A chain conveyor moves pallets across a vehicle. The loaded run of each chain slides or rolls on this part, inside an aluminium beam.

Heights are above the floor of the beam's channel:
- Channel: 42 mm wide, its floor 8 mm thick. Free length 1,160 mm, between the cut-outs for the sprockets.
- Chain 12B-1: rollers 12.07 mm in diameter, centred at 17.95. The inner plates stand 11.7 mm apart; all plates are 16.1 mm high.
- The pallet rests on the chain's plates at 26.
- The chain should run on its rollers, and must not wander sideways.
- Load: 6.4 kN, spread over 1,000 mm. Speed 14 m/min, both ways.
- Temperature 5 to 35 °C. No oil on the pallets, so little lubrication.
- It is replaced when worn, with the beam in place. 400 a year.

To make the chain roll, only its rollers may touch. The strip therefore has a ridge 11 mm wide that fits between the inner plates with about 0.3 mm each side, which also guides the chain. The ridge's top is at 11.9 mm. The floor beside it is at 8 mm, so the plates hang 1.9 mm clear.

HDPE runs quietly against steel without oil. The section is constant but for the ridge's ends, so it is extruded, then sawn to 1,150 mm, and the ends are milled. Over a 1,000 mm pallet about 52 rollers share 6.4 kN, some 120 N each. The strip is 40 mm wide, with a low rim along each edge.

Plastic grows far more than the aluminium beam. Six countersunk M4 screws therefore hold it only near its middle, and each end has 5 mm to grow. The heads lie 0.5 mm below the floor, under the plates.

Both ends of the ridge are tapered over their last 10 mm, by 1 mm at the top and 1 mm on each side. The chain comes off a sprocket of 23 teeth, where it rises and falls by 0.65 mm, and has only 0.3 mm each side, so rollers and inner plates would strike a square end. At the tip the ridge's top is at 10.9 mm, so even the lowest roller, whose underside is at 11.3, meets the slope; the inner plates have about 1.3 mm each side there.

CAD program (OpenSCAD, mm):

```openscad
// Wear strip. x runs along it from its middle; z = 774 is the floor of the beam's channel, from which the brief counts heights.

$fn = 96;
eps = 0.01;

PITCH = 19.05;
TEETH = 23;
CHAIN_ROLLER_D = 12.07;
SPROCKET_R = PITCH / 2 / sin(180 / TEETH);
SHAFT_Z = 722;
BEAM_Z = [620, 788];
BEAM_BED = 774;
BEAM_CUT_X = 580;
// the chain's rollers run on the ridge, its plates clear the floor
STRIP_W = 40;
STRIP_FLOOR = 782;
RIDGE_W = 11;
STRIP_SCREWS = [for (x = [-60, 0, 60], y = [-11.3, 11.3]) [x, y]];
// lead-in at both ends of the ridge: the chain comes off its sprocket up to 0.65 low
TAPER_L = 10;
TAPER = 1;
// ISO 10642 heads lie half a millimetre down
SUNK = 0.5;
SCREW_D = 4;
SUNK_HOLE = 4.5;

function sink_d(d) = 2.24 * d + 2 * SUNK;

function mirrored(half) = concat(
    half,
    [for (i = [len(half) - 1 : -1 : 0]) [-half[i][0], half[i][1]]]
);

RIDGE_TOP = round((SHAFT_Z + SPROCKET_R - CHAIN_ROLLER_D / 2 - 0.02) * 100) / 100;
STRIP_SECTION = mirrored([
    [STRIP_W / 2, BEAM_BED],
    [STRIP_W / 2, BEAM_Z[1] + 2],
    [17, BEAM_Z[1] + 2],
    [17, STRIP_FLOOR]
]);
STRIP_L = 2 * BEAM_CUT_X - 10;

// Hole for a countersunk screw, down from a level face at z = 0.
module sunk_hole(d, hole_d) {
    r = hole_d / 2;
    sink_r = sink_d(d) / 2;
    translate([0, 0, -15])
        cylinder(r = r, h = 15 + eps);
    translate([0, 0, r - sink_r])
        cylinder(r1 = r, r2 = sink_r + eps, h = sink_r - r + eps);
}

module ridge() {
    root = STRIP_L / 2 - TAPER_L;
    tip = STRIP_L / 2;

    // the ridge's top, then its two sides
    intersection() {
        rotate([90, 0, 0])
            linear_extrude(height = RIDGE_W + 2, center = true)
                polygon(mirrored([
                    [tip, STRIP_FLOOR - 1],
                    [tip, RIDGE_TOP - TAPER],
                    [root, RIDGE_TOP]
                ]));
        translate([0, 0, STRIP_FLOOR - 2])
            linear_extrude(height = RIDGE_TOP - STRIP_FLOOR + 3)
                polygon(mirrored([
                    [root, -RIDGE_W / 2],
                    [tip, -RIDGE_W / 2 + TAPER],
                    [tip, RIDGE_W / 2 - TAPER],
                    [root, RIDGE_W / 2]
                ]));
    }
}

module strip() {
    difference() {
        union() {
            rotate([90, 0, 90])
                linear_extrude(height = STRIP_L, center = true)
                    polygon(STRIP_SECTION);
            ridge();
        }
        for (p = STRIP_SCREWS)
            translate([p[0], p[1], STRIP_FLOOR])
                sunk_hole(SCREW_D, SUNK_HOLE);
    }
}

strip();
```
